This upper half closes the housing of a rewirable C14 cable plug. Millimetres: y back from the mouth, z up from the seam, x from the middle.
- Outlet recess: 24.4 wide, up to z 8.15, 17 deep; corners bevelled, x ±7.8 to z 3.1.
- Contact carrier, y 17–20: 22.9 wide, top z 6.05; rear tenon 16x1.4, 1.2 high; a 0.5 moulding stub on its +x edge at z 2.2.
- Base's lip, inside the rim from y 2.2: 0.95 wide, 1.2 high; 2.8 at y 21.5–33.5.
- Base's post: 4.25 across, top z 4.8, y 26.8. M2 screw inside, head 4x1.6, seat z 6.05.
- Base's barriers: outer faces x ±4.75, tops z 5.85, y 20–37.5.
- Cord clamp: 20x7 at y 48.3, top z 4.7; must rise 2.3.
- Sleeve: neck 9.5, flange 12x1.6 ending y 55.3; rear face y 57.3.
- Pulled out by hand, 50 N. Flame class V-0. Yearly need: 500,000.

One screw has to keep the whole seam tight. I bring a boss down to z 4.95, 0.15 mm above the post, so the rims meet first and the screw then springs the cover down onto the post. The head sits in a 5.1 mm sink, 0.5 below the surface.

PBT-GF30 V0, moulded in a straight pull, gives the flame class and the stiffness. A rebate with 0.1 mm of play at the sides and 0.2 above takes the base's lip. Baffles 1 mm thick reach down 1.5 outside the barriers and lap them by 1.2, which closes the straight way over their tops.

Two pockets make room for neighbours. One in the side wall, 0.6 deep, clears the carrier's stub. One in the ceiling, 0.9 deep, lets the clamp rise 2.35 and leaves 1.1 of wall. The carrier's groove has a chamfered lead-in. Four ribs, 17.2 long and 0.5 high, give the fingers a hold.

The model, in CadQuery:

```python
"""Cover. The mouth lies at y = 0 and the part runs toward -y, so the brief's y 17 is -17 here; sizes named _AT run back from the mouth."""

import math
import cadquery as cq

DRAFT, FINE_DRAFT = 1, 0.5
PLAY = 0.1
RECESS_W, RECESS_H, RECESS_DEPTH = 24.4, 16.3, 17  # 24.35 wide where its drafted sides meet the bevels
RECESS_FLAT, RECESS_SIDE = 15.6, 3.1  # where the keying bevels start and end
WALL = 2
SHROUD_W, SHROUD_H, SHROUD_L = 28.3, 20.3, 18.4
GRIP_W, GRIP_H, GRIP_AT = 27.3, 16.3, 20.4
GRIP_FLAT, GRIP_SIDE = 22.2, 5.7
CORNER_AT, LENGTH, REAR_W = 50.3, 57.3, 17.2
ROOM_W, ROOM_H, ROOM_END = GRIP_W - 2 * WALL, GRIP_H - 2 * WALL, LENGTH - WALL
ROOM_CORNER_AT, ROOM_REAR_W, ROOM_BEVEL = 49.6, 15, 1.3
RIBS, RIB_AT, RIB_PITCH, RIB_L, RIB_W, RIB_H, RIB_R = 4, 35.6, 3.1, 17.2, 1.2, 0.5, 0.4
NOTCH_X, NOTCH_W, NOTCH_H, NOTCH_L = 13.1, 0.6, 0.9, 1  # in the mating face, near the middle of the wall so that both sides fill
LIP_AT, LIP_W, LIP_H = 2.2, 0.95, 1.2
SHIELD_AT, SHIELD_L, SHIELD_H = 27.5, 12, 2.8  # the lip is higher beside the live terminals
SCREW_AT, SINK_D, SINK_DEPTH = 26.8, 5.1, 2.1
BOSS_D = 6.8
BOSS_FLOOR = 1.1
POST_BORE = 2.3
FIN_T = 1.2
LEAD_IN = 0.25
BARRIER_X, BARRIER_T, BARRIER_END = 4.1, 1.3, 37.5  # a free strand of 8 doesn't reach round it
BAFFLE_T = 1
BAFFLE_H = 1.5
SEAT_Z = GRIP_H / 2 - SINK_DEPTH
BOSS_Z = SEAT_Z - BOSS_FLOOR
PLATE_T, PLATE_FLAT = 3, 18
TENON_W = 16
TENON_T = 1.4
TENON_H = 1.2
GATE_Z = 2.2  # on its edge, above the base's lip
GATE_ROOM_L, GATE_ROOM_H, GATE_ROOM_DEPTH = 2, 2.4, 0.6  # in the cover's wall, for a vestige of 0.5
PLATE_END = RECESS_DEPTH + PLATE_T
CLAMP_AT = 48.3
CLAMP_PITCH = 13
CLAMP_W = 7
CLAMP_ROOM_H = 0.9
NECK_D = 9.5
FLANGE_T = 1.6
FLANGE_WALL_W = 20
OUTSIDE = [
    (0, SHROUD_W, SHROUD_H, 16.2, 2.7),
    (SHROUD_L, SHROUD_W, SHROUD_H, 17.2, 5.5),
    (GRIP_AT, GRIP_W, GRIP_H, GRIP_FLAT, GRIP_SIDE),
    (CORNER_AT, GRIP_W, GRIP_H, GRIP_FLAT, GRIP_SIDE),
    (LENGTH, REAR_W, GRIP_H, REAR_W - GRIP_W + GRIP_FLAT, GRIP_SIDE),
]
RECESS = [(at, RECESS_W, RECESS_H, RECESS_FLAT, RECESS_SIDE) for at in (-1, RECESS_DEPTH)]
ROOM = [
    *[(at, ROOM_W, ROOM_H, PLATE_FLAT, RECESS_SIDE) for at in (RECESS_DEPTH - 1, GRIP_AT)],
    *[(at, ROOM_W, ROOM_H, ROOM_W - 2 * ROOM_BEVEL, ROOM_H / 2 - ROOM_BEVEL) for at in (GRIP_AT + WALL, ROOM_CORNER_AT)],
    (ROOM_END, ROOM_REAR_W, ROOM_H, ROOM_REAR_W - 2 * ROOM_BEVEL, ROOM_H / 2 - ROOM_BEVEL),
]


def half_form(rows, draft=DRAFT):
    """The drafted, bevelled solid through rows, above the seam."""
    lean = math.tan(math.radians(draft))
    sections = []
    for at, w, h, flat, upright in rows:
        edge = [(w / 2, 0), (w / 2 - lean * upright, upright), (flat / 2, h / 2)]
        outline = edge + [(-x, z) for x, z in edge[::-1]]
        sections.append(cq.Wire.makePolygon([cq.Vector(x, -at, z) for x, z in outline], close=True))
    form = cq.Workplane(obj=cq.Solid.makeLoft(sections, True))
    start, end = rows[0][0], rows[-1][0]
    ends = (
        cq.Workplane(origin=(0, -(start + end) / 2, 0))
        .rect(2 * SHROUD_W, end - start)
        .extrude(SHROUD_H, taper=draft)
    )
    return form.intersect(ends)


def half_shell():
    """What base and cover share: shroud, wiring room, the carrier's groove and the sleeve's seat."""
    shell = half_form(OUTSIDE).cut(half_form(RECESS, FINE_DRAFT)).cut(half_form(ROOM))
    groove = (  # groove for the carrier's tenon
        cq.Workplane(origin=(0, TENON_T / 2 - PLATE_END, ROOM_H / 2))
        .rect(TENON_W + 4 * PLAY, TENON_T + 2 * PLAY)
        .extrude(TENON_H)
    )
    wall = (  # wall before the sleeve's flange
        cq.Workplane(origin=(0, FLANGE_T + PLAY + FIN_T / 2 - ROOM_END, ROOM_H / 2))
        .rect(FLANGE_WALL_W, FIN_T)
        .extrude(-ROOM_H / 2, taper=FINE_DRAFT)
    )
    neck = (
        cq.Workplane("XZ", origin=(0, -LENGTH, 0))
        .circle(NECK_D / 2)
        .extrude(-WALL - FLANGE_T - 2 * FIN_T)
    )
    return shell.cut(groove).union(wall).cut(neck)


def inside(grow):
    """The plan of the inside of the rim, grown, as high as the rebate for the lip."""
    rim = [(RECESS_W / 2, 0), (RECESS_W / 2, -RECESS_DEPTH), (ROOM_W / 2, -RECESS_DEPTH), (ROOM_W / 2, -ROOM_CORNER_AT), (ROOM_REAR_W / 2, -ROOM_END)]
    return (
        cq.Workplane()
        .polyline([(-x, y) for x, y in rim] + rim[::-1])
        .close()
        .offset2D(grow, "intersection")
        .extrude(LIP_H + 2 * PLAY)
    )


def lap():  # the strip along the inside of the rim where the base's lip laps into the cover
    front = cq.Workplane().box(2 * SHROUD_W, 2 * (LIP_AT - PLAY), 2 * SHROUD_H)
    rear = cq.Workplane(origin=(0, -ROOM_END, 0)).box(NECK_D + WALL - 2 * PLAY, 2 * WALL, 2 * SHROUD_H)
    return inside(LIP_W + PLAY).cut(inside(-PLAY)).cut(front).cut(rear)


def shield():
    return (
        cq.Workplane(origin=(0, -SHIELD_AT, 0))
        .rarray(ROOM_W + LIP_W, 1, 2, 1)
        .rect(LIP_W + 2 * PLAY, SHIELD_L + 2 * PLAY)
        .extrude(SHIELD_H + 2 * PLAY)
    )


cover = (
    half_shell()
    .edges("|X")
    .edges(
        cq.selectors.BoxSelector(
            (-1, -PLATE_END - 2 * PLAY, ROOM_H / 2 - PLAY),
            (1, -SHROUD_L, ROOM_H / 2 + PLAY),
        )
    )
    .chamfer(LEAD_IN)  # lead-in of the carrier's groove
)

# rebate for the lip
cover = cover.cut(lap()).cut(shield())

# pocket for the vestige of the carrier's gate, open toward the seam
cover = cover.cut(
    cq.Workplane(origin=(ROOM_W / 2, GATE_ROOM_L / 2 - PLATE_END, 0))
    .rect(2 * GATE_ROOM_DEPTH, GATE_ROOM_L)
    .extrude(GATE_Z + GATE_ROOM_H / 2, taper=DRAFT)
)

# two notches in the mating face
cover = cover.cut(
    cq.Workplane()
    .rarray(2 * NOTCH_X, 1, 2, 1)
    .rect(NOTCH_W, 2 * NOTCH_L)
    .extrude(NOTCH_H, taper=DRAFT)
)

# grip ribs
cover = cover.union(
    cq.Workplane(origin=(0, 0, GRIP_H / 2))
    .pushPoints([(0, -RIB_AT - k * RIB_PITCH) for k in range(RIBS)])
    .slot2D(RIB_L, RIB_W)
    .extrude(RIB_H)
    .faces(">Z")
    .edges()
    .fillet(RIB_R)
)

# boss over the post
cover = cover.union(
    cq.Workplane(origin=(0, -SCREW_AT, ROOM_H / 2))
    .circle(BOSS_D / 2)
    .extrude(BOSS_Z - ROOM_H / 2, taper=DRAFT)
)

# baffles that lap the barriers' tops
cover = cover.union(
    cq.Workplane(origin=(BARRIER_X + BARRIER_T / 2 + PLAY, -BARRIER_END, ROOM_H / 2))
    .rect(BAFFLE_T, BARRIER_END - PLATE_END - FIN_T / 2, centered=False)
    .extrude(-BAFFLE_H, taper=2 * DRAFT)
    .mirror("YZ", union=True)
)

# room for the clamp over a thick cord
cover = cover.cut(
    cq.Workplane(origin=(0, -CLAMP_AT, ROOM_H / 2))
    .slot2D(CLAMP_PITCH - 2 * PLAY + CLAMP_W + 4 * PLAY, CLAMP_W + 4 * PLAY)
    .extrude(CLAMP_ROOM_H, taper=DRAFT)
)

cover = (
    cover.copyWorkplane(cq.Workplane(origin=(0, 0, GRIP_H / 2)))
    .pushPoints([(0, -SCREW_AT)])
    .cboreHole(POST_BORE, SINK_D, SINK_DEPTH)
)

result = cover
```
